A toothed belt on a 16-tooth pinion must not climb upward off it. Design the ring that stops it; it also sets the distance from pinion to bearing.

Heights are from the pinion's upper face, on the shaft's axis. The shaft is 12 mm in diameter. The belt's back runs at 27.8 mm diameter. At 3.5 mm sits a 6001 bearing, whose inner ring has a shoulder of 17.1 mm diameter. Its outer ring and housing stand still, with their faces also at 3.5 mm, while your ring turns with the shaft. Nothing else comes within 17 mm of the axis.

The stack is clamped endwise with about 4 kN. The drive works inside a cleanroom robot, so nothing should flake off under the belt's edge. Quantity: 600 a year.

The ring is a thin disc on a short hub, turned from stainless bar, parted off and faced. Stainless needs no coating, so the belt's edge has nothing to rub off.

The disc is 29 mm across and so stands 0.6 mm above the belt's back. It is 1.5 mm thick. The hub brings the total to 3.5 mm, which leaves a 2 mm gap between the turning disc and the fixed housing.

The disc's rim is rounded by 0.3 mm on the pinion's side, where the belt runs in under it; a sharp corner there can shave rubber off the belt's edge. The flat face still stands 0.3 mm above the belt's back.

The hub is 17 mm across, just under the inner ring's 17.1 mm shoulder, so it presses on that ring alone. On the face between 12.1 and 17 mm, 4 kN gives about 36 MPa. The 12.1 mm bore slides over the shaft and has a 0.5 mm chamfer on the pinion's side.

The model, in build123d:

```python
"""Pinion flange."""

import math
from build123d import *

LEAD_IN = 0.5
NUT_NOSE = 20
SPLINE_NUT = dict(d=52, length=71, circle=44)
GT5 = dict(pitch=5, land=0.57, back=1.17, depth=1.97, tooth=1.44, root=1.51, mouth=0.48)  # the belt's form; its back runs 1.17 outside the pitch line
J4_SECOND_TEETH = (16, 48)
BEARING_6001 = (12, 28, 8, 17.1)
SPLINE_SEAT_Z = 16
IDLER_BOTTOM = 7
SPLINE_PULLEY = dict(form=GT5, teeth=J4_SECOND_TEETH[1], nut=SPLINE_NUT, rim=(-7.5, 9), hub=14, hub_d=56)
IDLER_HUB_D = 17
END_WASHER_D = 29
RIM_ROUND = 0.3  # on the pinion's side, where the belt runs in under the disc
SPLINE_FACE_Z = SPLINE_SEAT_Z - NUT_NOSE
PINION_Z = (SPLINE_FACE_Z - SPLINE_PULLEY["rim"][1], SPLINE_FACE_Z - SPLINE_PULLEY["rim"][0])


def eased(points):
    """A profile in which (r, z, c) is a corner with a chamfer c."""
    out = []
    for before, here, after in zip(points[-1:] + points[:-1], points, points[1:] + points[:1]):
        for other in (before, after) if len(here) > 2 else ():
            share = here[2] / math.dist(here[:2], other[:2])
            out.append((here[0] + (other[0] - here[0]) * share, here[1] + (other[1] - here[1]) * share))
        out += [here] if len(here) == 2 else []
    return out


PINION_FLANGE_PROFILE = [
    (BEARING_6001[0] / 2 + 0.05, 0, LEAD_IN), (END_WASHER_D / 2, 0), (END_WASHER_D / 2, 1.5), (IDLER_HUB_D / 2, 1.5), (IDLER_HUB_D / 2, IDLER_BOTTOM - PINION_Z[1]), (BEARING_6001[0] / 2 + 0.05, IDLER_BOTTOM - PINION_Z[1])]
points = PINION_FLANGE_PROFILE

with BuildPart() as part:
    with BuildSketch(Plane.XZ) as half:
        Polygon(*eased(points), align=None)
        fillet(half.vertices().sort_by_distance((END_WASHER_D / 2, 0, 0))[0], RIM_ROUND)
    revolve(axis=Axis.Z)

result = part.part
```
